We need the moving armature of a 12 V starter solenoid. A coil pulls it rearward by 11 mm, and it draws the starter's lever along through a sprung hook.

Positions are from the solenoid's mounting face. At rest the lever, a flat fork 24 mm wide, stops the armature's front end 13.5 mm ahead of the face. The fixed pole, 19.8 mm across, stops its rear end 33 mm behind the face.

It slides in a brass sleeve of 24.55 mm bore. A return spring (23.8 mm outside, 20.6 mm inside) pushes on it 3 mm ahead of its rear end.

Inside it, from the bottom outward, go the hook's flange (14.6 × 3 mm), a drive spring (14.2 mm outside, 22 mm long as fitted) and a steel ring (18 mm outside, 2 mm thick). The ring goes in last and must hold for good against 360 N from a jammed lever. 200,000 a year; the front end is sheltered.

The two stops and the 11 mm stroke fix the length: 13.5 + 33 - 11 = 35.5 mm. The piece carries flux, so it is C10C steel, cold extruded, turned at nose and ring seat, ground outside and zinc plated.

- **Outside:** 24.4 mm, for 0.15 mm of play in the sleeve.
- **Rear pole:** 19.8 mm across and 3 mm long. It fits inside the return spring, which seats on the shoulder ahead of it.
- **Pocket:** 15 mm bore, 28 mm deep: 3 + 22 + 2 mm of contents and a 1 mm lip. It leaves 7.5 mm of solid steel at the pole end.
- **Mouth:** an 18.2 mm seat takes the ring. A ring punch sinks a groove in the front face and pushes a lip 0.6 mm inward. It covers 0.5 mm of the ring all round, with no extra part.
- **Nose:** tapers to 22.6 mm over the last 3 mm.

CAD program (FreeCAD, mm):

```python
"""Plunger. z runs forward from its rear end.

Sizes named *_Z are stations from the rear end of the solenoid's case, 57 behind the mounting face,
with the plunger drawn out 7 ahead of its place at rest. The bearing is the steel ring in the mouth.
"""

import FreeCAD as App
import Part
from FreeCAD import Vector

STEP_Z = 10.5
CORNER = 0.4  # left by the dies and by the turning tools
LEVER_IN, STROKE = 7, 11  # on the starter the shift lever holds the plunger so far in, and there the stroke begins
SEATED = LEVER_IN + STROKE
CORE_T = 4.5
CORE_L = 18
POLE_D = 19.8  # both poles, inside the return spring
CORE_Z = STEP_Z - CORE_T
PLUNGER_D, NOSE_Z, NOSE_D, NOSE_L = 24.4, 77.5, 22.6, 3
PLUNGER_Z = CORE_Z + CORE_L + SEATED
PLUNGER_L = NOSE_Z - PLUNGER_Z
POLE_L, POCKET_D, POCKET_L = 3, 15, 28
BEARING_SEAT = 18.2
BEARING_T = 2
LIP_W, LIP_T, STAKE_W = 0.6, 1, 1.4  # staked over the bearing

seat, mouth = PLUNGER_L - LIP_T - BEARING_T, BEARING_SEAT / 2
floor = PLUNGER_L - POCKET_L

profile = [Vector(r, 0, z) for r, z in [
    (0, 0), (POLE_D / 2, 0), (POLE_D / 2, POLE_L), (PLUNGER_D / 2, POLE_L), (PLUNGER_D / 2, PLUNGER_L - NOSE_L),
    (NOSE_D / 2, PLUNGER_L),
    # a ring punch sinks a groove and pushes its metal over the bearing
    (mouth + STAKE_W, PLUNGER_L), (mouth + LIP_W, PLUNGER_L - LIP_W), (mouth, PLUNGER_L),
    (mouth - LIP_W, PLUNGER_L - LIP_T / 2), (mouth - LIP_W, PLUNGER_L - LIP_T), (mouth, PLUNGER_L - LIP_T),
    (mouth, seat), (POCKET_D / 2, seat), (POCKET_D / 2, floor), (0, floor),
]]
face = Part.Face(Part.makePolygon(profile + [profile[0]]))
plunger = face.revolve(Vector(0, 0, 0), Vector(0, 0, 1), 360)

# the pole's and the shoulder's corners, and the pocket's floor
corners = [
    e for e in plunger.Edges
    if not e.Degenerated and isinstance(e.Curve, Part.Circle) and e.Curve.Center.z < floor + 0.1
]
plunger = plunger.makeFillet(CORNER, corners)

result = plunger
Part.show(result)
```
